A forging tong's jaw blade is bolted to its lever, and this part lies under the nuts to spread their force on the blade. The datum is the middle of the four M20 bolts, which stand 37.5 mm ahead and behind and 25 mm to each side. The blade is 130 mm wide, and its flat face runs from 75 mm behind the datum to 129 mm ahead. When the jaw grips hardest, the rear bolts each pull with about 40 kN and the front ones with about 22 kN. The nuts are 30 mm across flats. A block 25 mm thick and 120 wide is joined to the front edge to shade the nuts from the hot work. Radiant heat and scale are constant. Twelve per year.

All four nuts share one plate, so none can dig into the blade alone. It is laser-cut from 20 mm S355, a steel that also takes the weld of the shading block.

The plate is 135 mm long, which puts its edges 30 mm beyond the bolts and leaves room for a spanner between nut and block. With the block added it still ends well inside the blade's flat. Its 120 mm width matches the block and stays 5 mm inside each edge of the blade.

The holes are 22 mm. A nut's chamfered face may bear on a circle of only 27.7 mm. At 40 kN the pressure under it is then 40,000 / (π/4 × (27.7² − 22²)) = 180 MPa, about half of yield when cold; the tightening torque must keep the total below yield. Corners are rounded to 10 mm.

The part in FreeCAD (millimetres):

```python
"""Jaw clamp.

x runs forward, and the datum, the middle of the four bolts, lies at x = 1377.5, y = 0.
The underside, z = 0, lies on the blade; the nuts bear on the top.
"""

import FreeCAD as App
import Part
from FreeCAD import Vector

CLEAR = {5: 5.5, 6: 6.6, 8: 9, 10: 11, 12: 13.5, 16: 17.5, 20: 22}
CLAMP_PLATE = (135, 120, 20)
JAW_BOLTS = [(s, z) for s in (1340, 1415) for z in (-25, 25)]
THROUGH = 2000


def holes(shape, d, spots):
    """Holes through."""
    return shape.cut([Part.makeCylinder(d / 2, 2 * THROUGH, Vector(x, y, -THROUGH)) for x, y in spots])


def block(size, at, edge):
    """A box that stands on at, with its upright edges rounded."""
    length, width, height = size
    x, y, z = at
    box = Part.makeBox(length, width, height, Vector(x - length / 2, y - width / 2, z))
    upright = [e for e in box.Edges if abs(e.CenterOfMass.z - (z + height / 2)) < 1e-6]
    return box.makeFillet(edge, upright)


CLAMP_S = (JAW_BOLTS[0][0] + JAW_BOLTS[-1][0]) / 2

clamp = block(CLAMP_PLATE, (CLAMP_S, 0, 0), 10)
clamp = holes(clamp, CLEAR[20], JAW_BOLTS)

result = clamp
Part.show(result)
```
